- Upright at each corner of the welded base frame of a 750 kg machine. 480 a year.
- Heights are from the post's lower end; the frame is 515 mm high.
- Fore-and-aft rails, 40 mm wide, butt against it at 0 to 60 and 395 to 515 mm, flush with the frame's outer side.
- Cross rails butt against its inner side: 60 mm deep at 0 to 60 mm; at the top 60 mm deep at 473.5 to 513.5 (front posts; set back 2.5 mm from the post's front, so it laps 2.5 mm onto the fore-and-aft rail) or 40 mm deep at 455 to 515 (rear posts).
- Down load: 3,800 N if the machine rocks on two feet.
- Fore-and-aft load: 540 N per post when both tables brake together.
- Indoors; the ends can be touched while the frame is built. Later a sheet flange of the console or housing covers the upper end, and a 12 mm foot plate lies under the lower end and leaves a strip of the tube's opening 16 mm wide uncovered.

The post has to join rails on two faces and resist shaking more than weight. Rectangular S235 tube, 60 × 40 × 4 mm, does this: its 40 mm side matches the fore-and-aft rails and its 60 mm side the deeper cross rails, so the joints are plain square butts. Only the top cross rail at the front also crosses the seam between post and fore-and-aft rail; the weld there is ground flush before that rail goes on.

The section is about 715 mm², so 3,800 N gives only 5 MPa. Sway matters more. Between the fore-and-aft rails 335 mm of post is free, and 540 N moves it FL³/12EI = 0.02 mm, with the 60 mm side lying along the push.

Each post is one square saw cut at 515 mm with no holes, so all four are alike. The cut ends are ground inside and out, because hands meet them while the frame is built, and the lower ones stay partly open. S235 welds without preheating and is coated with the frame.

The part in CadQuery (millimetres):

```python
"""Corner post."""

import cadquery as cq

FRAME_Z0, FRAME_Z1 = 85, 600
TUBE_WALL, TUBE_R = 4, 5
POST_W, TUBE = 40, 60


def hollow(plane, w, h, wall, r, length):
    """A length of rectangular tube, centred on the plane."""
    outer = cq.Workplane(plane).rect(w, h).extrude(length / 2, both=True).edges("|Z").fillet(r)
    bore = (
        cq.Workplane(plane)
        .rect(w - 2 * wall, h - 2 * wall)
        .extrude(length / 2, both=True)
        .edges("|Z")
        .fillet(r - wall)
    )
    return outer.cut(bore)


def make_corner_post():
    return hollow("XY", POST_W, TUBE, TUBE_WALL, TUBE_R, FRAME_Z1 - FRAME_Z0)


result = make_corner_post()
```
